- Job: lies between a machine frame's steel foot and a hall floor, so that the foot grips and does not grind on the concrete.
- Foot above: 120 × 120 mm outside; its lower edges are rounded to 8 mm, so 104 × 104 mm lies flat.
- Anchor: one M12 bolt passes down through foot and pad. Its axis is on the foot's centre line, 92 mm behind the front edge.
- Load: up to 4.2 kN straight down (1,700 kg on six feet, plus half for an uneven floor). It enters the foot through a levelling screw on the centre line, 41 mm behind the front edge.
- Room: no more than 10 mm between foot and floor, and nothing may show beyond the foot.
- Surroundings: dry packing hall, now and then a drop of machine oil.
- Need: 40 a year.

The pad has to spread 4.2 kN, grip the floor and survive oil. Nitrile rubber does the last two. The foot presses on 104 × 104 mm; less the bolt hole, that is about 10,670 mm², so the mean pressure is 4,200/10,670 = 0.4 N/mm². The levelling screw stands only 33 mm behind the front of that flat, so under a stiff foot the load rests on 3 × 33 = 99 mm of its depth and peaks at the front: 2 × 4,200/(104 × 99) = 0.8 N/mm², still low for rubber. The pad itself takes the foot's whole 120 × 120 mm outline.

The sheet is 8 mm thick, which stays within the 10 mm and can follow a rough floor. The corners are rounded to 4 mm, so they stay inside the foot's outline and have no sharp tip to peel.

A 13.5 mm hole, 92 mm from the front edge, clears the M12 anchor by 1.5 mm on the diameter. The outline and hole are laser cut from sheet in one go; 40 pieces a year do not pay for a cutting die.

CAD program (CadQuery, mm):

```python
"""Middle pad."""

import cadquery as cq

POST = 120  # side of the foot, and of the pad
PAD_T = 8
MID_ANCHOR = (0, 92)
CLEAR = {3: 3.4, 4: 4.5, 5: 5.5, 6: 6.6, 8: 9, 10: 11, 12: 13.5}

pad = (
    cq.Workplane("XY")
    .box(POST, POST, PAD_T, centered=(True, False, False))
    .edges("|Z")
    .fillet(4)
    .cut(cq.Workplane("XY").moveTo(*MID_ANCHOR).circle(CLEAR[12] / 2).extrude(PAD_T))
)

result = pad
```
